- Front cover of a peristaltic pump's head; holds the rotor's front bearing.
- Datum: rotor axis and the tube's middle plane; forward is positive.
- Bearing: 24 mm outside, 13.5 to 18.5 mm forward. Its outer ring slides, with 0.2 mm of end float. The 15 mm shaft ends at 19 mm.
- The rotor, 46 mm across, reaches 10 mm.
- A 12 mm thick cartridge, centred on the datum plane, swings past behind.
- Four 6 mm steel rods end at 9.5 mm, at (±45, −10) and (±24, −24). M3 screws through them end at 17.5 mm.
- A 3 mm hex key must reach screws behind, at (±32, 29) and (±32, −13.5).
- A label 54 mm wide and 0.3 mm thick goes above the shaft.
- Loads: 30 N down at the bearing, 15 N up at each outer rod.
- Wiped with water and ethanol, 0 to 40 °C.
- Quantity: 2,000 a year.

The panel must hold bearing and rods in place under load, and stand ethanol. Glass-filled PPS does both, and moulding gives face, bosses and ribs in one shot.

- **Shell:** 112 mm wide, 84 mm high, with 2.5 mm side walls. Its rim lies 6.5 mm forward, 0.5 mm clear of the cartridge.
- **Bearing seat:** bored to 24.01 mm after moulding, as a moulded hole would not hold a sliding fit. Its floor at 18.7 mm leaves the 0.2 mm float. A 20 mm relief keeps the inner ring from rubbing, and a 17 mm opening clears the shaft's end. The ring presses with only 30 / (24 × 5) = 0.25 MPa.
- **Rods:** each enters a 3 mm deep socket in a 10 mm boss, with a threaded insert behind it. Ribs 2 mm thick tie the bosses to the outer wall.
- **Key holes:** 4.2 mm, enough for the 3 mm key.
- **Label:** a 0.3 mm recess sets it flush.

The model, in CadQuery:

```python
"""Front panel."""

from math import hypot, radians, tan
import cadquery as cq

SIDES, DRAFT = (-1, 1), 1
SINK = 0.3
PANEL_WALL = 2.5
GAP = 6.5
FRONT_FACE = 22.5
FRONT_PANEL = [(44, (43, 39), 56, (48.5, -40)), (42.5, (40, 37.5), 52, (45.5, -38.5)), (39.5, (35.5, 34.5), 46.5, (41.5, -34.5))]  # top, shoulder, belly, heel
HEAD_SCREWS = [(s * 32, v) for s in SIDES for v in (29, -13.5)]
INSERT_L = 6
ROD_D = 6
ROD_HALF = 9.5
ROD_X = 45
ROD_V = -10
RODS = [(-ROD_X, ROD_V), (ROD_X, ROD_V), (-24, -24), (24, -24)]
BEARING_D = 24
BEARING_W = 5
SHOULDER = 13.5
BEARING_SEAT = (BEARING_D + 0.01, SHOULDER - 0.5, SHOULDER + BEARING_W + 0.2)  # bore (H7, the outer ring slides), mouth and floor


def taper(d, start, end, at=(0, 0), draft=DRAFT):
    """A pin or boss along z, d across at start, that grows by the draft toward end."""
    height = abs(end - start)
    return cq.Solid.makeCone(d / 2, d / 2 + height * tan(radians(draft)), height, cq.Vector(*at, start), cq.Vector(0, 0, end - start))


def rod(d, start, end, at=(0, 0)):
    return cq.Solid.makeCylinder(d / 2, abs(end - start), cq.Vector(*at, min(start, end)))


def round_corners(wire, corners):
    """Rounds the corners (x, y, radius) of a flat wire."""
    for x, y, radius in corners:
        corner = min(wire.Vertices(), key=lambda p: hypot(p.X - x, p.Y - y))
        wire = wire.fillet2D(radius, [corner])
    return wire


def outline(points):
    """A closed wire through points (x, y), or (x, y, corner radius)."""
    wire = cq.Workplane().polyline([p[:2] for p in points]).close().val()
    return round_corners(wire, [p for p in points if len(p) == 3])


def arched(top, shoulder, belly, heel, radii):
    """A symmetric wire with a flat bottom, bowed sides (straight without a belly) and an arched top."""
    left_shoulder, left_heel = (-shoulder[0], shoulder[1]), (-heel[0], heel[1])
    path = cq.Workplane().moveTo(*shoulder).threePointArc((0, top), left_shoulder)
    if belly:
        path = path.threePointArc((-belly[0], belly[1]), left_heel).lineTo(*heel).threePointArc(belly, shoulder)
    else:
        path = path.lineTo(*left_heel).lineTo(*heel).lineTo(*shoulder)
    return round_corners(path.close().val(), [(s * x, y, r) for s in SIDES for (x, y), r in zip((shoulder, heel), radii)])


def panel_outline(z, top, shoulder, belly, heel, inset=0):
    """The outline of a panel of the head at z, less a rim of inset."""
    corners = [(x - inset, v - inset if v > 0 else v + inset) for x, v in (shoulder, heel)]
    wire = arched(top - inset, corners[0], (belly - inset, -7), corners[1], (8.5 - inset, 6.5 - inset))
    return wire.moved(cq.Location(cq.Vector(0, 0, z)))


def panel_body(inset):
    """The bevelled body of the front panel, less a wall of inset."""
    levels = [(GAP - bool(inset), 1), (14.5, 1.1), (FRONT_FACE - inset, 0.55)]
    return cq.Solid.makeLoft([panel_outline(z, *row, share * inset) for (z, share), row in zip(levels, FRONT_PANEL)])


def label_outline(play=0):
    return arched(32 + play, (27 + play, 28.5 + play), None, (27 + play, 16.5 - play), (2, 3))


def prism(wire, z, height):
    """A flat wire, raised to z and extruded."""
    return cq.Workplane(obj=wire.moved(cq.Location(cq.Vector(0, 0, z)))).toPending().extrude(height)


field, (bore, mouth, seat) = FRONT_FACE - 0.5, BEARING_SEAT

# the hollow behind the face, less bosses and ribs
room = cq.Workplane(obj=panel_body(PANEL_WALL)).cut(taper(BEARING_D + 5, mouth, FRONT_FACE))
growth = 2 * 14 * tan(radians(0.6))
for x, v in RODS:
    room = room.cut(taper(10, GAP - 1, FRONT_FACE, (x, v)))
    at = (x * 1.2, v) if v == ROD_V else (x, v - 10)
    w, h = (12, 2) if v == ROD_V else (2, 14)
    rib = (
        cq.Workplane("XY", origin=(*at, GAP + 1))
        .rect(w, h)
        .workplane(offset=14)
        .rect(w + growth, h + growth)
        .loft()
    )
    room = room.cut(rib)

panel = cq.Workplane(obj=panel_body(0)).cut(room)

rim = panel_outline(field, *FRONT_PANEL[2], 4.2)
flared = rim.offset2D(tan(radians(20)), "intersection")[0].moved(cq.Location(cq.Vector(0, 0, 1)))
panel = panel.cut(cq.Workplane(obj=cq.Solid.makeLoft([rim, flared])))

# raised field round the shaft
raised = outline([(-37.5, -20.5, 2), (37.5, -20.5, 2), (39, -4, 60), (36, 15.5, 3), (28, 15.5, 4), (23.5, 12.5, 4), (-23.5, 12.5, 4), (-28, 15.5, 4), (-36, 15.5, 3), (-39, -4, 60)])
panel = panel.union(prism(raised, field, 0.4))
panel = panel.cut(prism(label_outline(0.2), field - SINK, 1))

for tool in (taper(17, seat, FRONT_FACE), rod(20, seat, seat + 0.6), rod(bore, GAP, seat)):
    panel = panel.cut(tool)
for at in HEAD_SCREWS:
    panel = panel.cut(taper(4.2, FRONT_FACE, GAP, at))  # a key reaches the mounting screws through these
for at in RODS:
    for tool in (taper(ROD_D + 0.05, ROD_HALF, GAP, at), rod(4, GAP, ROD_HALF + INSERT_L, at), taper(3.4, 19, ROD_HALF, at)):
        panel = panel.cut(tool)

result = panel
```
